- This is the back of a toy police robot's head. It closes the front half, which holds the face and its electronics.
- Datum: the visor's pivot axis on the middle plane; y back, z up, in mm.
- The halves meet on y = 4. There the front half is about 42 wide at z = 3.5 and 23 wide at z = -26 and z = 23. Its crest, which goes on over this part, is there about 15.5 wide at z = 25.5 and rises to z = 28.2.
- The front half has two screw bosses, 4.6 across, ending at y = -4, at x = 9.5 either side and z = 13.1, for 2.3 x 7 tapping screws.
- The torso's top wall lies from z = -28.5 to -26.5. Its opening is 14.3 wide and ends at y = 9.1. The head does not turn. A four-core cable passes through.
- The raised visor passes 30 from the pivot axis on the middle plane.
- Load: 20 N on the visor's top, 60 above the torso wall, shared with the front half.
- 100,000 a year, indoor toy.

Two things matter here: a clean seam with the face, and a neck that a child cannot wring off. White ABS, injection moulded and drawn straight back, can give both without slides or paint.

The skin is 1.8 mm thick and meets the front half's outline at the joint. This half is shallower, so the same draft of 2.5 degrees widens it less. With sides no wider than the front's, its rim would lie inside the front's by 0.26 mm a side at the widest level and 0.35 mm at the bottom, and the crest's rim by 0.26 mm a side at z = 25.5. Such steps spoil the seam, so the sides of skin and crest are moved out by what the draft lacks at each level. A crest over the top stays within 29.5 mm of the visor's axis, so the visor clears it.

The neck carries two collars, each 2 mm proud. The torso wall lies between them with 0.15 mm on either face. The neck is trapped as the torso closes, and needs no screw. With both halves together it is a hollow box about 14 x 16 mm: 20 N x 60 mm gives only about 3 MPa. The cable runs through the hollow.

The screws enter from behind. Long tubes carry their heads forward to the front half's bosses and reach 1 mm over them, which also lines up the halves. So a short 7 mm screw will do.

CAD program (CadQuery, mm):

```python
"""Rear helmet. x and y are the brief's; z = 0 lies 282.5 below the visor's axis, at the robot's floor."""

import math
import cadquery as cq


def tan(degrees):
    return math.tan(math.radians(degrees))


def flip(points):
    return [(-u, v) for u, v in points]


def both(points):
    """An outline from its half."""
    return [*points, *flip(p for p in reversed(points) if p[0])]


WALL = 2.0  # shells
HEAD_WALL = 1.8
GAP = 0.15  # under a piece of trim
DRAFT = 0.75  # bosses, ribs and cut edges
SKIN_DRAFT = 2.5  # sculpted faces, at their parting
SPIGOT = 1.0  # a screw boss enters its mate so far
SEAT = 1.6  # plastic under a screw's head
SMALL_SCREW = dict(clear=2.5, boss=4.6, well=4.9, tube=7.4)  # pan-head tapping screw 2.3 x 7
NECK_TROUGH = [(-22, 266), (-19.5, 256), (19.5, 256), (22, 266)]
HEAD_PARTING = 4
FACE_ROWS = [  # z, then (x, y) from the side to the middle
    (256.5, (11, -8), (10, -20), (4, -27)),
    (261, (15, -8), (13, -22), (4, -29)),
    (268, (19, -8), (15, -22), (4, -28.5)),
    (276, (20.3, -9), (16.5, -22), (5, -26.5)),
    (286, (20.5, -9), (17, -22), (6, -26.5)),
    (294, (19.8, -8), (16, -21), (6, -25)),
    (301, (16.5, -6), (13, -16), (5, -20)),
    (305.5, (11, -4), (9, -11), (4, -14)),
    (308, (5, -1), (4, -4), (2, -6))]
NAPE_ROWS = [
    (256.5, (11, 8), (9, 12), (4, 13)),
    (261, (15, 9), (12, 15), (4, 17)),
    (268, (19, 10), (15, 19), (5, 22)),
    (276, (20.3, 11), (16, 21), (6, 24)),
    (286, (20.5, 11), (16, 22), (6, 25)),
    (294, (19.8, 11), (15, 20), (6, 23)),
    (301, (16.5, 10), (12, 17), (5, 19)),
    (305.5, (11, 8), (8, 12), (4, 14)),
    (308, (5, 6), (4, 7), (2, 8))]
CREST_ROWS = [(297, (8.5, -19), (5, -23.5)), (303, (8.8, -16), (5, -20)), (308, (7.2, -9), (4, -12.5)), (310.7, (3.5, -2), (2, -4))]
BACK_CREST_ROWS = [(297, (8.5, 17), (5, 21)), (303, (8.8, 15), (5, 18.5)), (308, (7.2, 11), (4, 13)), (310.7, (3.5, 7), (2, 8))]
HEAD_SCREWS = both([(9.5, 295.6)])
HEAD_JOINT = -4
OUTSIDE = 30  # a y behind the whole helmet
NECK = (7, 9, 251.9, NECK_TROUGH[1][1] - WALL - GAP)  # half width; y to; z of the flange
NECK_SHOULDER = (NECK_TROUGH[1][1] + GAP, 257.5)  # z from, to: the torso's wall lies snug between it and the flange


def slab(half_width, low, high, start, end, draft=DRAFT):
    """A block along y, narrowing by the draft toward its end."""
    width, height, less = 2 * half_width, high - low, 2 * (end - start) * tan(draft)
    return (
        cq.Workplane("XZ", origin=(0, start, (low + high) / 2))
        .rect(width, height)
        .workplane(offset=start - end)
        .rect(width - less, height - less)
        .loft(ruled=True)
    )


def turned(at, profile):
    """A solid of revolution along y from (radius, level) points."""
    x, z = at
    return cq.Workplane("XY", origin=(x, 0, z)).polyline(profile).close().revolve(360, (0, 0), (0, 1))


def even(rows):
    """Rows at even steps, on curves that pass through the given ones and never overshoot them."""
    steps = [math.hypot(b[0] - a[0], max(abs(v - u) for u, v in zip(a[1:], b[1:]))) for a, b in zip(rows, rows[1:])]
    rates = [[(v - u) / h for u, v in zip(a, b)] for a, b, h in zip(rows, rows[1:], steps)]
    slopes = [rates[0], *([2 * p * q / (p + q) if p * q > 0 else 0 for p, q in zip(a, b)] for a, b in zip(rates, rates[1:])), rates[-1]]
    out, count = [], 2 * len(rows) + 2
    for i in range(count):
        s, k = i * sum(steps) / (count - 1), 0
        while k < len(steps) - 1 and s > steps[k]:
            s, k = s - steps[k], k + 1
        t, h = s / steps[k], steps[k]
        out.append([(1 + 2 * t) * (1 - t) ** 2 * a + t * (1 - t) ** 2 * h * p + t * t * (3 - 2 * t) * b + t * t * (t - 1) * h * q for a, b, p, q in zip(rows[k], rows[k + 1], slopes[k], slopes[k + 1])])
    return out


def smooth(poles, fine=6):
    """A curve of parabolas that touches the inner sides of the poles' polygon at their middles."""
    joints = [poles[0], *((a + b) * 0.5 for a, b in zip(poles[1:-2], poles[2:-1])), poles[-1]]
    spans = len(poles) - 2
    steps = [i / fine for i in range(spans * fine + 1)]
    points = []
    for s in steps:
        k = min(int(s), spans - 1)
        t = s - k
        points.append(joints[k] * (1 - t) ** 2 + poles[k + 1] * (2 * t * (1 - t)) + joints[k + 1] * t ** 2)
    ends = [(poles[1] - poles[0]) * 2, (poles[-1] - poles[-2]) * 2]
    return cq.Edge.makeSpline(points, tangents=ends, parameters=steps, scale=False)


class Form:
    """One half of a sculpted body, standing on its parting plane; the rows give half of a symmetric outline."""

    def __init__(self, rows):
        self.rows = [(s, *both(corners)) for s, *corners in rows]

    def table(self, off, ends):
        """The rows moved out by "off" square to the skin, and shortened at each end."""
        spans = [(s, min(u for u, _ in c), max(u for u, _ in c), max(h - HEAD_PARTING for _, h in c)) for s, *c in self.rows]
        flat = []
        for k, (s, *corners) in enumerate(self.rows):
            a, b, (_, u0, u1, top) = spans[max(k - 1, 0)], spans[min(k + 1, len(spans) - 1)], spans[k]
            d0, d1, dh = (off * min(math.hypot(1, (b[i] - a[i]) / (b[0] - a[0])), 2.2) for i in (1, 2, 3))
            wide, high = max(1 + (d0 + d1) / (u1 - u0), 0.1), max(1 + dh / top, 0.1)
            flat.append([s, *(v for u, h in corners for v in ((u0 + u1 + d1 - d0) / 2 + (u - (u0 + u1) / 2) * wide, (h - HEAD_PARTING) * high))])
        for way, cut in zip((1, -1), ends):
            flat = flat[::way]
            s = flat[0][0] + way * cut
            while way * (flat[1][0] - s) < 0.5:
                flat.pop(0)
            t = max((s - flat[0][0]) / (flat[1][0] - flat[0][0]), 0)
            flat[0] = [s, *(u + (v - u) * t for u, v in zip(flat[0][1:], flat[1][1:]))]
            flat = flat[::way]
        return even(flat)

    def section(self, row, lean, reach):
        s, corners = row[0], list(zip(row[1::2], row[2::2]))
        out = math.copysign(tan(SKIN_DRAFT), corners[0][0] - corners[-1][0])
        corners = [(corners[0][0] + out * abs(corners[0][1]), 0), *corners, (corners[-1][0] - out * abs(corners[-1][1]), 0)]

        def place(u, h):
            return cq.Vector(u, h + HEAD_PARTING, s + lean * h)

        points = [place(*c) for c in corners]
        base = [points[-1], *([place(corners[k][0], -reach) for k in (-1, 0)] if reach else []), points[0]]
        return cq.Wire.assembleEdges([smooth(points), *(cq.Edge.makeLine(a, b) for a, b in zip(base, base[1:]))])

    def solid(self, off=0.0, ends=(0.0, 0.0), reach=0.0):
        """The body, grown by "off"; it reaches so far past its parting. Both end faces lean in, for draft."""
        rows = self.table(off, ends)
        first, last = rows[0][0], rows[-1][0]
        sections = [self.section(r, tan(1.2) * (first + last - 2 * r[0]) / (last - first), reach) for r in rows]
        return cq.Workplane(obj=cq.Solid.makeLoft(sections))


def head_tube(at, joint, screw):
    """The tube that a screw's head sinks into; it reaches over the end of the nut boss."""
    start, r = joint - SPIGOT, screw["tube"] / 2
    return turned(at, [(0, start), (r, start), (r + (OUTSIDE - start) * tan(DRAFT), OUTSIDE), (0, OUTSIDE)])


def head_well(at, joint, screw):
    socket, clear, well = screw["boss"] / 2 + 0.1, screw["clear"] / 2, screw["well"] / 2
    mouth, seat = joint - (SPIGOT + 0.1), joint + SEAT
    return turned(at, [(0, mouth), (socket + 0.2, mouth), (socket, joint), (clear, joint), (clear, seat), (well, seat), (well + (OUTSIDE - seat) * tan(DRAFT), OUTSIDE), (0, OUTSIDE)])


def meeting(rows, front):
    """The rear half's rows, their sides moved out so that its rim meets the front's: it is shallower, and widens less with its draft."""
    return [(z, (x + (2 * HEAD_PARTING - y - front_y) * tan(SKIN_DRAFT), y), *corners) for (z, (x, y), *corners), (_, (_, front_y), *_) in zip(rows, front)]


NAPE = Form(meeting(NAPE_ROWS, FACE_ROWS))
BACK_CREST = Form(meeting(BACK_CREST_ROWS, CREST_ROWS))

# skin, crest and neck
wide, back, low, high = NECK
half = (
    NAPE.solid()
    .union(BACK_CREST.solid())
    .union(slab(wide, low + 0.5, 258, HEAD_PARTING, back))
    .union(slab(wide + 2, low, high, HEAD_PARTING, back + 2, 0.55))
    .union(slab(wide + 2, *NECK_SHOULDER, HEAD_PARTING, back + 2, 0.55))
)
half = (
    half.cut(NAPE.solid(-HEAD_WALL, (HEAD_WALL, HEAD_WALL), 1.0))
    .cut(BACK_CREST.solid(-2.4, (1.0, 2.0), 1.0))
    .cut(slab(wide - 1.8, 250, 260, HEAD_PARTING - 1, back - 1.8))
)

# screw tubes, cut off in the middle of the wall
limit = NAPE.solid(-HEAD_WALL / 2, (HEAD_WALL / 2, HEAD_WALL / 2), 45.0)
for at in HEAD_SCREWS:
    half = half.union(head_tube(at, HEAD_JOINT, SMALL_SCREW).intersect(limit))
for at in HEAD_SCREWS:
    half = half.cut(head_well(at, HEAD_JOINT, SMALL_SCREW))

result = half
```
